- Floor of a robot's electrical bay, outdoors. Ten a year.
- Datum: middle of its upper face; x across, y along.
- Hangs under two cross rails: M6 at (±190, ±380).
- Battery, 26 kg: M8 from below at (±180, ±145).
- Units, each on two M4 screws spaced along y: converters (±55 and ±165, −272) 126 apart, (±165, 272) 116; fuses (−60, 272) 116, (−185, −460) 56; switch (60, 272) 106; driver (−120, 540) 126; computer (100, 540) 176; relays (±80 and ±135, −450) 36.
- Control box: M5 at (±100, −670).
- Scanner underneath at (0, −181): 16 mm socket, M4 at x ±30.
- Skirts at y ±720, M5 at x 0, ±208. Walls at x ±226, M5 at y 0, ±300, ±620. All these are 16 below the datum.

The battery settles the shape. Its 260 N hangs between rails 760 apart and bends the tray with 130 × 0.235 = 31 Nm. A flat 2 mm steel sheet would sag about 30 mm. With its edges folded down 26 it sags about 0.5.

I take DC01 steel because aluminium of the same section would sag three times as far. The price is a weight of nearly 12 kg, and a coat of paint all over, since bare DC01 rusts outdoors.

The folds point down, so the top stays flat for the units and lets the battery slide in. The same flanges carry the skirts and walls: 6.4 holes take M5 clinch nuts, three in each end and five in each side. The holes in the floor are plain clearance holes. The flanges' lower rims, which hands meet, are broken by 0.3.

The model, in CadQuery:

```python
"""Tray. Upside down: z = 0 is its upper face, and x runs against the brief's."""

import cadquery as cq

SIDES = (1, -1)
EDGE_BREAK = 0.3  # on the cut edges that a hand meets; pieces too large for the tumbler get it at the bench, before their coat
CLEAR = {4: 4.5, 5: 5.5, 6: 6.6, 8: 9}  # clearance holes

SHEET_T = 2
BASE_HALF = 720
LEG_Y = 380
TRAY_Z = 172
SKIRT_LOW = 145
SKIRT_LOW_SCREWS = [(x, SKIRT_LOW + 11) for x in (-208, 0, 208)]
TRAY_HALF, TRAY_BOLTS = 226, [(s * 190, t * LEG_Y) for s in SIDES for t in SIDES]
BATTERY_BOLTS = [(s * 180, t * 145) for s in SIDES for t in SIDES]
WALL_SCREWS, SILL_SCREWS = ([(y, SKIRT_LOW + 11) for y in ys] for ys in ((-620, 620), (-300, 0, 300)))  # SILL_SCREWS also hold the hatch in the wall, through which the battery slides in
SCANNER_Y = -181
SCANNER_SCREWS = [(s * 30, 0) for s in SIDES]
SCANNER_PORT = 16.5
# size and spots of each unit
UNITS = {"Arm converter": ((95, 150, 50), [(x, -272) for x in (-165, -55, 55, 165)]), "Converter 24 V": ((75, 140, 40), [(s * 165, 272) for s in SIDES]),
         "Fuse block": ((85, 140, 40), [(-60, 272)]), "Network switch": ((85, 130, 30), [(60, 272)]),
         "Wheel driver": ((140, 150, 40), [(-120, 540)]), "Computer": ((180, 200, 75), [(100, 540)]),
         "Charge fuse": ((35, 80, 35), [(-185, -460)]), "Servo relay": ((40, 60, 45), [(x, -450) for x in (-135, -80, 80, 135)])}


def unit_holes(size):
    return [(0, s * (size[1] / 2 - 12)) for s in SIDES]


def unit_screws(units):
    return [(x + u, y + v) for size, spots in units.values() for x, y in spots for u, v in unit_holes(size)]


def folded(plane, half, reach, deep, thick):
    """A sheet with two edges folded up; each bend has an inside radius of one thickness."""
    return (
        cq.Workplane(plane)
        .moveTo(-half, deep)
        .vLineTo(2 * thick)
        .tangentArcPoint((2 * thick, -2 * thick))
        .hLineTo(half - 2 * thick)
        .tangentArcPoint((2 * thick, 2 * thick))
        .vLineTo(deep)
        .hLine(-thick)
        .vLineTo(2 * thick)
        .tangentArcPoint((-thick, -thick))
        .hLineTo(2 * thick - half)
        .tangentArcPoint((-thick, thick))
        .vLineTo(deep)
        .close()
        .extrude(reach, both=True)
    )


def pan(half_x, half_y, deep, thick):
    """A sheet on z = 0 with its four edges folded up."""
    return folded("XZ", half_x, half_y - 2 * thick, deep, thick).union(
        folded("YZ", half_y, half_x - 2 * thick, deep, thick)
    )


CLINCH_HOLE = {5: 6.4}
CONTROL_FEET = [(s * 100, 50 - BASE_HALF) for s in SIDES]

part = pan(TRAY_HALF, BASE_HALF, TRAY_Z - SKIRT_LOW - 1, SHEET_T)

for d, points in ((8, BATTERY_BOLTS), (6, TRAY_BOLTS), (4, unit_screws(UNITS)), (5, CONTROL_FEET), (4, [(x, SCANNER_Y) for x, _ in SCANNER_SCREWS])):
    part = part.cut(cq.Workplane("XY").pushPoints([(-x, y) for x, y in points]).circle(CLEAR[d] / 2).extrude(SHEET_T))

# each drill passes through both opposite flanges
for plane, half, screws in (("XZ", BASE_HALF, SKIRT_LOW_SCREWS), ("YZ", TRAY_HALF, WALL_SCREWS + SILL_SCREWS)):
    part = part.cut(
        cq.Workplane(plane)
        .pushPoints([(u, TRAY_Z - z) for u, z in screws])
        .circle(CLINCH_HOLE[5] / 2)
        .extrude(half + 1, both=True)
    )

part = part.cut(cq.Workplane("XY").center(0, SCANNER_Y).circle(SCANNER_PORT / 2).extrude(SHEET_T))

# the rims of its four flanges
result = part.faces(">Z").edges().filter(lambda e: e.Length() > 2 * SHEET_T).chamfer(EDGE_BREAK)
```
